Job: join an upright plate, which holds the end of a cable chain, to a post standing above it but off to one side.

The plate is 10 mm thick and 120 mm long. Its top edge is level and has M5 threads on its centreline, 15 and 105 mm from the front end. Take the plate's left face, front end and top edge as datum. The post is 25 mm square and has an M6 thread in its lower end. Its axis is 23 mm right and 83 mm back, and its foot is 20 mm above the datum level.

The chain runs directly under that spot, with its top only 1 mm below the datum level. Plate and chain hang with about 30 N, and drag sideways with as much, 51 mm below. One per machine, so ten a year.

The post's foot is 20 mm above the plate's edge, so a solid block of that thickness fills the gap and needs no bends or welds. I mill it from 6061, 58 × 120 × 20 mm, as long as the plate it sits on.

The chain passes 1 mm below, just where the post's screw goes in. That screw's head must therefore vanish: its 6.6 mm hole has an 11 mm counterbore, 7 mm deep, from underneath. There are still 13 mm of metal above the head.

Two 5.5 mm holes, 5 mm from the left face, take screws down into the plate's edge. They are 90 mm apart, which holds the plate against the chain's drag. The step from plate to post is only 18 mm, so the weight bends the block with 0.5 N m. The drag adds 1.5 N m, and 20 mm of aluminium hardly feels either.

The part in FreeCAD (millimetres):

```python
"""Hanger cap."""

import FreeCAD as App
import Part
from FreeCAD import Vector

CLEARANCE = {3: 3.4, 4: 4.5, 5: 5.5, 6: 6.6, 8: 9}
COUNTERBORE = {4: 8, 5: 9.5, 6: 11}
ADAPTER_SINK = 7
LINK_FOOT = 18
CROSS_CHAIN_X = 770
PLATE_T = 10
HANGER_Y = -165
HANGER_L = 120
HANGER_SCREWS = (15, 105)
CAP_W, CAP_T = 58, 20
POST_X = 765
POST_Y = (-82, 180)
UP = Vector(0, 0, 1)
DOWN = Vector(0, 0, -1)


def drilled(shape, places, out, d, depth):
    return shape.cut([Part.makeCylinder(d / 2, depth, p, -out) for p in places])


def cleared(shape, places, out, d, depth, sink=0):
    shape = drilled(shape, places, out, CLEARANCE[d], depth)
    if sink:
        shape = drilled(shape, places, out, COUNTERBORE[d], sink)
    return shape


HANGER_X = CROSS_CHAIN_X - LINK_FOOT - PLATE_T
CAP_HOLES = [Vector(PLATE_T / 2, y, CAP_T) for y in HANGER_SCREWS]
CAP_POST = [Vector(POST_X - HANGER_X, POST_Y[0] - HANGER_Y, 0)]

cap = Part.makeBox(CAP_W, HANGER_L, CAP_T)
cap = cleared(cap, CAP_HOLES, UP, 5, CAP_T)
cap = cleared(cap, CAP_POST, DOWN, 6, CAP_T, ADAPTER_SINK)

result = cap
Part.show(result)
```
